The last gear of a micro servo turns the horn and the position sensor. Heights count from its wheel's underside.

- Driver: 7-tooth pinion, module 0.39, 22.5°, 5.8 mm away, teeth up to 4.4; ratio about 3.1:1.
- Upper bearing: 5.1 mm bore, 5.7 to 6.7, in a ceiling with its underside at 5.6.
- Lower bearing: 3.3 mm bore, 0.33 to 2.5, in a boss 5.2 mm across, top at 2.8.
- Sensor shaft: 1.2 mm, top at 3.9, flat 2.6 long leaving 0.95. At mid-travel the flat faces 90° anticlockwise from the driver, seen from above. Turn it without play; spare it side load and thrust.
- Below: a smooth boss of 2.26 mm diameter at 0 takes 20 N pushes.
- Fixed shoulders, underside at 4.6, from 2.9 mm off the axis outward, leave a 230° gap centred opposite the driver; travel between them is 200°.
- Horn: 21-tooth, 4.8 mm spline, 6.95 to 9.65; 2 mm screw, tip at 5.5.
- Free radius: 4.85 mm.
- Stall: 0.18 N·m, 45 N at the teeth, 16 N sideways at 10.2.
- 1,000,000 a year.

Spline, journal, stop lug, wheel and hub form one PA6-GF30 moulding, so no joint lies between the teeth and the spline.

The wheel has 22 teeth and a 4.25 mm face. A ring groove 3.25 mm deep cores it from below. It leaves a 1.0 mm web and a 3.2 mm hub, and the lower bearing's boss rises into it, level with the teeth. The rim under the teeth is 1.06 mm thick.

The sensor's bore is 1.5 mm wide at first, 0.15 mm clear of the shaft a side. Only a key at its end grips the last 1.2 mm, after a ramp that turns the flat into line. The bore ends 0.3 mm above the shaft, so pushes go through the hub.

The lug spans 30° and fills teeth that never mesh. At stall it bears with 31 MPa. The single gate lies opposite it, which puts the weld line at the lug and away from the working teeth.

The model, in FreeCAD:

```python
"""Output gear, with its wheel's underside on z = 0. Its hub stands on the smooth boss below, so that a push on the horn goes there and not into the potentiometer."""

import FreeCAD as App
import Part
from FreeCAD import Vector
from math import acos, cos, degrees, pi, radians, sin, tan

INSIDE_R = 0.25
FIT = 0.05  # the key's overlap with the wall of the bore
GEAR_DECK_UNDER, GEAR_DECK = 14.5, 15.3  # these, TURRET, TURRET_CEILING and all that end in _Z count from the base of the servo's case
TURRET = 26.9
TURRET_WALL = 0.7
TURRET_CEILING = TURRET - TURRET_WALL
OUTPUT_WHEEL = (22, 0.39, 22.5, -0.05, 9.36, 7.72)
THINNING = 0.05  # in modules
END_FLOAT, WHEEL_GAP, LEAD_IN, MOUTH = 0.15, 0.3, 0.3, 0.1
FIRST_FACE = 0.7
SECOND_FACE = 1.4
THIRD_FACE = 2.1
OUTPUT_FACE = 4.25
FIRST_Z = GEAR_DECK + 0.2
SECOND_Z = FIRST_Z + FIRST_FACE + WHEEL_GAP
THIRD_Z = SECOND_Z + SECOND_FACE + WHEEL_GAP
OUTPUT_Z = THIRD_Z + THIRD_FACE + WHEEL_GAP
GATE_WELL_D, GATE_WELL_DEPTH = 0.8, 0.1
OUTPUT_GATE_R = 3.35
SPLINE_TEETH = 21
SPLINE_D = 4.8
SPLINE_ROOT = 4.35
SPLINE_L = 2.7
JOURNAL_D, SHOULDER_D = 5.0, 5.6
CORING_INNER_R = 1.6
CORING_OUTER_R = 2.8
WEB = 1.0
LUG_ANGLE = 30
BRIDGE_LEAD_IN = 0.2
HORN_Z = 27.55
HUB_H = 4.25
SEAT_DEPTH = 0.7
HORN_SCREW_L = 5.0
HORN_SCREW_PILOT = 1.7
HORN_SCREW_Z = HORN_Z + HUB_H - SEAT_DEPTH
POT_SHAFT_D = 1.2
POT_SHAFT_L = 10.0
POT_FLAT = 0.95
KEY_TIGHT = 0.02
KEY_L, KEY_RAMP, KEY_RELIEF_D, SHAFT_END_GAP = 1.2, 0.6, 1.5, 0.3
KEY_BORE_DEPTH = GEAR_DECK_UNDER + POT_SHAFT_L + SHAFT_END_GAP - OUTPUT_Z
UP = Vector(0, 0, 1)


def polar(r, angle):
    return Vector(r * cos(radians(angle)), r * sin(radians(angle)), 0)


def sector_plan(inner, outer, start, end):
    return Part.Face(Part.Wire([
        Part.makeLine(polar(inner, start), polar(outer, start)),
        Part.makeCircle(outer, Vector(), UP, start, end),
        Part.makeLine(polar(outer, end), polar(inner, end)),
        Part.makeCircle(inner, Vector(), UP, start, end),
    ]))


def tip_radius(toothing):
    return toothing[4] / 2


def root_radius(toothing):
    return toothing[5] / 2


def gear_plan(toothing):
    """Involute spur teeth with fully rounded roots, the first on +X; under the base circle the flanks are radial."""
    teeth, module, pressure_angle, shift, _, _ = toothing
    pressure, pitch = radians(pressure_angle), 360 / teeth
    base, root, tip = module * teeth / 2 * cos(pressure), root_radius(toothing), tip_radius(toothing)

    def roll(r):
        return acos(min(1, base / r))

    def half(r):
        return degrees((pi / 2 + 2 * shift * tan(pressure) - THINNING) / teeth + tan(pressure) - pressure - tan(roll(r)) + roll(r))

    # At the heel the root's arc runs into the flank without a corner.
    heel = root
    for _ in range(12):
        gap = radians(pitch / 2 - half(heel))
        heel = (root + heel * sin(gap) * tan((pi / 2 - gap - roll(heel)) / 2)) / cos(gap)
    foot = base if base > heel + 0.1 * module else heel
    # A pinion's flank curves too unevenly for one arc.
    flank = [[foot + part * (tip - foot) for part in arc] for arc in (((0, 0.1, 0.3), (0.3, 0.6, 1)) if teeth < 12 else ((0, 0.4, 1),))]

    def tooth_side(middle, side):
        """The edges of one side of a tooth, from the heel to the tip."""
        edges = []
        if foot > heel:
            edges.append(Part.makeLine(polar(heel, middle + side * half(heel)), polar(foot, middle + side * half(foot))))
        for radii in flank:
            edges.append(Part.Arc(*[polar(r, middle + side * half(r)) for r in radii]).toShape())
        return edges

    outline = []
    for middle in (k * pitch for k in range(teeth)):
        outline += tooth_side(middle, -1)
        outline.append(Part.Arc(polar(tip, middle - half(tip)), polar(tip, middle), polar(tip, middle + half(tip))).toShape())
        outline += reversed(tooth_side(middle, 1))
        outline.append(Part.Arc(polar(heel, middle + half(heel)), polar(root, middle + pitch / 2), polar(heel, middle + pitch - half(heel))).toShape())
    return Part.Face(Part.Wire(outline))


def spline_plan(play):
    pitch = 360 / SPLINE_TEETH
    tooth = [(SPLINE_ROOT, -0.4), (SPLINE_D, -0.12), (SPLINE_D, 0.12), (SPLINE_ROOT, 0.4)]
    points = [polar((d + play) / 2, (k + part) * pitch) for k in range(SPLINE_TEETH) for d, part in tooth]
    return Part.Face(Part.makePolygon(points + points[:1]))


def mouth(d, size, at, way=1):
    """The cone that chamfers the mouth of a hole; way is 1 where the hole runs upward from it."""
    return Part.makeCone(d / 2 + size, d / 2 - 0.1, size + 0.1, at, Vector(0, 0, way))


def circles_at(shape, r, z):
    return [e for e in shape.Edges if isinstance(e.Curve, Part.Circle)
            and abs(e.Curve.Radius - r) < 0.001 and abs(e.CenterOfMass.z - z) < 0.001]


def coring(inner, outer, start, end):
    """A ring groove from height start to its rounded floor at height end."""
    at = Vector(0, 0, start)
    groove = Part.makeCylinder(outer, end - start, at).cut(Part.makeCylinder(inner, end - start, at))
    return groove.makeFillet(INSIDE_R, circles_at(groove, inner, end) + circles_at(groove, outer, end))


shoulder, spline_z = TURRET_CEILING - END_FLOAT - OUTPUT_Z, HORN_Z - OUTPUT_Z
top, key_x = spline_z + SPLINE_L, POT_FLAT - POT_SHAFT_D / 2 - KEY_TIGHT
ramp_z = KEY_BORE_DEPTH - SHAFT_END_GAP - KEY_L - KEY_RAMP

# Spline, journal, thrust shoulder and wheel; the stop lug fills teeth that never come into mesh.
spline_r = SPLINE_D / 2 + 0.05
spline = Part.makeCylinder(spline_r, SPLINE_L, Vector(0, 0, spline_z))
spline = spline.makeChamfer(LEAD_IN + 0.1, circles_at(spline, spline_r, top))
spline = spline.common(spline_plan(0).extrude(Vector(0, 0, top)))
journal = Part.makeCylinder(JOURNAL_D / 2, spline_z)
journal = journal.makeChamfer(MOUTH / 2, circles_at(journal, JOURNAL_D / 2, spline_z))
wheel = gear_plan(OUTPUT_WHEEL).extrude(Vector(0, 0, OUTPUT_FACE))
lug = sector_plan(JOURNAL_D / 2, tip_radius(OUTPUT_WHEEL), 90 - LUG_ANGLE / 2, 90 + LUG_ANGLE / 2)
lug = lug.extrude(Vector(0, 0, shoulder))
gear = journal.fuse(spline).removeSplitter()
gear = gear.fuse(Part.makeCylinder(SHOULDER_D / 2, shoulder)).removeSplitter()
gear = gear.fuse(wheel).removeSplitter()
gear = gear.fuse(lug).removeSplitter()

# Cored from below, to even walls; one gate, opposite the lug.
gear = gear.cut(coring(CORING_INNER_R, CORING_OUTER_R, 0, OUTPUT_FACE - WEB))
gear = gear.makeChamfer(BRIDGE_LEAD_IN, circles_at(gear, CORING_INNER_R, 0))
gear = gear.cut(Part.makeCone(GATE_WELL_D / 2, GATE_WELL_D / 2 - GATE_WELL_DEPTH, GATE_WELL_DEPTH, Vector(0, -OUTPUT_GATE_R, 0)))

# The bore is deeper than the potentiometer's shaft, and clears it up to a short key at its end, so that the bearings take the side load.
# A ramp turns the shaft's flat into line with the key.
bore = Part.makeCylinder(POT_SHAFT_D / 2, KEY_BORE_DEPTH)
bore = bore.fuse(Part.makeCylinder(KEY_RELIEF_D / 2, ramp_z))
bore = bore.fuse(Part.makeCone(KEY_RELIEF_D / 2, POT_SHAFT_D / 2, KEY_RAMP, Vector(0, 0, ramp_z)))
outside = KEY_RELIEF_D / 2 + FIT
key = Part.Face(Part.makePolygon([
    Vector(outside, -outside, ramp_z),
    Vector(outside, -outside, KEY_BORE_DEPTH),
    Vector(key_x, -outside, KEY_BORE_DEPTH),
    Vector(key_x, -outside, ramp_z + KEY_RAMP),
    Vector(outside, -outside, ramp_z),
])).extrude(Vector(0, 2 * outside, 0))
gear = gear.cut(bore.cut(key))
gear = gear.cut(mouth(KEY_RELIEF_D, MOUTH, Vector(0, 0, 0)))

# Pilot of the horn screw.
pilot_depth = top + OUTPUT_Z - HORN_SCREW_Z + HORN_SCREW_L + 0.6
gear = gear.cut(Part.makeCylinder(HORN_SCREW_PILOT / 2, pilot_depth, Vector(0, 0, top - pilot_depth)))
gear = gear.cut(mouth(HORN_SCREW_PILOT, LEAD_IN, Vector(0, 0, top), -1))

result = gear
Part.show(result)
```
